- Holds the tool flange's bearing in a robot's wrist, and lets the fitter set the play of the spur gears that drive the flange.
- Datum: floor of the seat in the wrist housing. The seat is 106 mm across and 11.85 mm deep; inside 102 mm the floor is open.
- The seat's axis lies 0.1 mm off the flange's nominal axis, square to the line toward the pinion.
- Bearing: 80 x 96 x 8 mm, to sit from 2 to 10 mm above the floor.
- A retainer with a 95.96 mm spigot, 2 mm long, then presses on the bearing's outer ring from the front. Its flange stays 0.15 mm off the housing's face.
- A turning ring of 85 mm passes through, up to 2 mm above the floor.
- Centre distance must shift by up to 0.1 mm either way.
- Gear force 455 N, tilting moment 10 N m; grease.
- 3,000 a year.

A bush with its bearing bore 0.1 mm off centre does both jobs. At mid-travel its offset cancels the housing's. A quarter turn either way moves the flange 0.1 mm toward or away from the pinion, which changes the play by 2 x 0.1 x tan 20° = 0.07 mm.

The outside is 105.98 mm, so the bush turns by hand without rocking. The bore is 96.02 mm, which leaves a wall of about 5 mm. At the foot a lip 2 mm thick narrows to 91 mm. It carries the bearing and still clears the 85 mm ring by 3 mm. The retainer squeezes bearing and lip on to the floor, and that locks the setting.

Two 2.5 mm holes in the front face take a pin spanner. They look alike, and by themselves don't show which way the bore is offset: half a turn out, the two offsets add up and the flange sits 0.2 mm off its axis. So a 1 mm dimple marks the front face, beside the hole at the thinnest wall. At mid-travel it points away from the seat's offset: seen from the front, a quarter turn anticlockwise from the pinion.

C45 tube is turned and drilled; the outside is ground, then the bore off centre toward the dimple, since the bush's accuracy is the mesh's.

The part in OpenSCAD (millimetres):

```openscad
// Twist eccentric.

$fn = 360;

PLAY = 0.04;  // half comes off the outside, and half goes on to the bearing's bore
NIP = 0.15;  // gap left between the retainer's flange and the housing's face, so that the spigot clamps the bearing
ECCENTRIC = 0.1;  // from the outside's axis to the bearing bore's
ECCENTRIC_STOCK = 0.2;  // stock a side for grinding that bore
RING_FACE = 88;
FLANGE_BEARING = [80, 96, 8];
FLANGE_BEARING_Z = 78;
TWIST_BUSH_D = 106;

BUSH_FLOOR = FLANGE_BEARING_Z - 2;
TWIST_BUSH_L = RING_FACE - NIP - BUSH_FLOOR;

LIP_D = 91;
LIP = 2;
CHAMFER = 0.3;
PIN_CIRCLE = TWIST_BUSH_D - 5;
POINT = 140;
eps = 0.01;


module outside(d, length) {
    r = d / 2;
    rotate_extrude()
        polygon([
            [0, 0], [r - CHAMFER, 0], [r, CHAMFER],
            [r, length - CHAMFER], [r - CHAMFER, length], [0, length]
        ]);
}


// The opening through the lip, chamfered at both ends.
module lip_bore(d, length) {
    r = d / 2;
    rotate_extrude()
        polygon([
            [0, -eps], [r + CHAMFER + eps, -eps], [r, CHAMFER],
            [r, length - CHAMFER], [r + CHAMFER + eps, length + eps], [0, length + eps]
        ]);
}


// The chamfer turned at the mouth of the bore before it is ground.
module mouth_chamfer(d, z) {
    translate([0, 0, z - CHAMFER])
        cylinder(h = CHAMFER + eps, r1 = d / 2, r2 = d / 2 + CHAMFER + eps);
}


module eccentric_bore(d, z0, z1) {
    translate([ECCENTRIC, 0, z0])
        cylinder(h = z1 - z0 + eps, d = d);
}


module drilled(d, depth) {
    r = d / 2;
    rotate_extrude($fn = 96)
        polygon([
            [0, -depth - r * tan(90 - POINT / 2)], [r, -depth],
            [r, 0.5], [0, 0.5]
        ]);
}


module on_ring(circle_d, angle) {
    rotate(angle)
        translate([circle_d / 2, 0, TWIST_BUSH_L])
            children();
}


difference() {
    outside(TWIST_BUSH_D - PLAY / 2, TWIST_BUSH_L);

    lip_bore(LIP_D, LIP);
    mouth_chamfer(FLANGE_BEARING[1] - 2 * ECCENTRIC_STOCK, TWIST_BUSH_L);

    // holes for a pin spanner
    for (angle = [0, 180])
        on_ring(PIN_CIRCLE, angle) drilled(2.5, 4);

    // offset mark, beside the hole at the thinnest wall
    on_ring(PIN_CIRCLE, 4) drilled(1, 0.5);

    eccentric_bore(FLANGE_BEARING[1] + PLAY / 2, LIP, TWIST_BUSH_L);
}
```
